Between the last pinion of a small gearbox and the gear on each wheel axle there is a gap to bridge. Design the 50-tooth gear that does it, turning freely on a fixed 2 mm steel pin. The pin is 14.95 mm from the 10-tooth pinion and 24.0 mm from the 46-tooth axle gear. Both of those are module 0.5, 20 degrees, with a profile shift of +0.35.

Along the pin there is 5.5 mm between the housing's face and the next part. Measured from the housing's face, the axle gear's teeth cover 0.2 to 4.4 mm. The pinion's teeth cover that too, but a 6.8 mm collar on the pinion begins at 4.85 mm.

With a wheel jammed, the teeth carry 26 N. The gears are greased. We use 4,000 a year.

The tooth force and the collar settle this part. The teeth are 4.2 mm wide, the full width of the axle gear, and stop 0.45 mm short of the collar. Only the 5 mm hub runs on to 5.1 mm, which leaves 0.4 mm of end play in the 5.5 mm space and keeps the gear from wandering.

The profile shift is -0.35, to suit the two mating gears at these centres, and the teeth are thinned by 0.07 mm for backlash.

I mould it in acetal, which slides on a greased steel pin without a bush; the bore is 2.15 mm with a small lead-in at each end. A 1.5 mm web joins the hub to a rim 1.4 mm thick under the teeth. One face is flat. The sprue feeds the web, away from the teeth.

The model, in FreeCAD:

```python
"""Idler gear. Its flat face, at z = 0, lies toward the housing, 0.2 mm from the housing's face in mid-play."""

import math
import FreeCAD as App
import Part
from FreeCAD import Vector

MODULE, PRESSURE_ANGLE, SHIFT, BACKLASH = 0.5, 20, 0.35, 0.07
WHEEL_TEETH = 50
IDLER_FACE = 4.2
IDLER_L = 5.1
GEAR_WEB = 1.5
GEAR_RIM = 1.4
GEAR_HUB_D = 5
GEAR_BORE = 2.15
LEAD_IN = 0.3
INSIDE_R = 0.5


def polar(radius, angle):
    return Vector(radius * math.cos(math.radians(angle)), radius * math.sin(math.radians(angle)), 0)


def revolved(points):
    """A profile of (radius, z) points, turned about the z axis."""
    corners = [Vector(r, 0, z) for r, z in points]
    profile = Part.Face(Part.makePolygon(corners + corners[:1]))
    return profile.revolve(Vector(0, 0, 0), Vector(0, 0, 1), 360)


def gear_outline(teeth, shift, backlash=0):
    """Involute teeth, the first one on +x."""
    alpha, pitch_r = math.radians(PRESSURE_ANGLE), MODULE * teeth / 2
    base_r, tip_r, root_r = pitch_r * math.cos(alpha), pitch_r + MODULE * (1 + shift), pitch_r - MODULE * (1.25 - shift)
    thickness = MODULE * (math.pi / 2 + 2 * shift * math.tan(alpha)) - backlash

    def half_angle(r):
        beta = math.acos(min(base_r / r, 1))
        return math.degrees(thickness / (2 * pitch_r) + math.tan(alpha) - alpha - math.tan(beta) + beta)

    def spline(points):
        curve = Part.BSplineCurve()
        curve.interpolate(points)
        return curve.toShape()

    start, step = max(base_r, root_r), 360 / teeth
    flank = [(r, half_angle(r)) for r in (start + (tip_r - start) * f for f in (0, 0.15, 0.4, 0.7, 1))]
    foot = flank[0][1]
    edges = []
    for k in range(teeth):
        def at(r, angle):
            return polar(r, k * step + angle)
        edges.append(spline([at(r, -a) for r, a in flank]))
        edges.append(Part.Arc(at(tip_r, -flank[-1][1]), at(tip_r, 0), at(tip_r, flank[-1][1])).toShape())
        edges.append(spline([at(r, a) for r, a in flank[::-1]]))
        edges.append(Part.Arc(at(start, foot), at(root_r if start > root_r else root_r - 0.05, step / 2), at(start, step - foot)).toShape())
    return Part.Face(Part.Wire(edges))


def spur_wheel(teeth, shift, backlash, face, hub_d):
    """A toothed rim on a thin web, flat at z = 0."""
    wheel = gear_outline(teeth, shift, backlash).extrude(Vector(0, 0, face))
    inside = MODULE * (teeth / 2 - 1.25 + shift) - GEAR_RIM
    recess = revolved([(hub_d / 2 + 0.2, GEAR_WEB), (inside - 0.2, GEAR_WEB), (inside, face), (hub_d / 2, face)])
    floor_edges = [e for e in recess.Edges if abs(e.CenterOfMass.z - GEAR_WEB) < 1e-4]
    return wheel.cut(recess.makeFillet(INSIDE_R, floor_edges))


def bore(d, length, lead_in=LEAD_IN):
    """A through bore with a lead-in at each end."""
    return revolved([(0, 0), (d / 2 + lead_in / 2, 0), (d / 2, lead_in), (d / 2, length - lead_in), (d / 2 + lead_in / 2, length), (0, length)])


gear = spur_wheel(WHEEL_TEETH, -SHIFT, BACKLASH, IDLER_FACE, GEAR_HUB_D)
hub = Part.makeCone(GEAR_HUB_D / 2, GEAR_HUB_D / 2 - 0.1, IDLER_L - IDLER_FACE, Vector(0, 0, IDLER_FACE))
gear = gear.fuse(hub).removeSplitter()
gear = gear.cut(bore(GEAR_BORE, IDLER_L))

result = gear
Part.show(result)
```
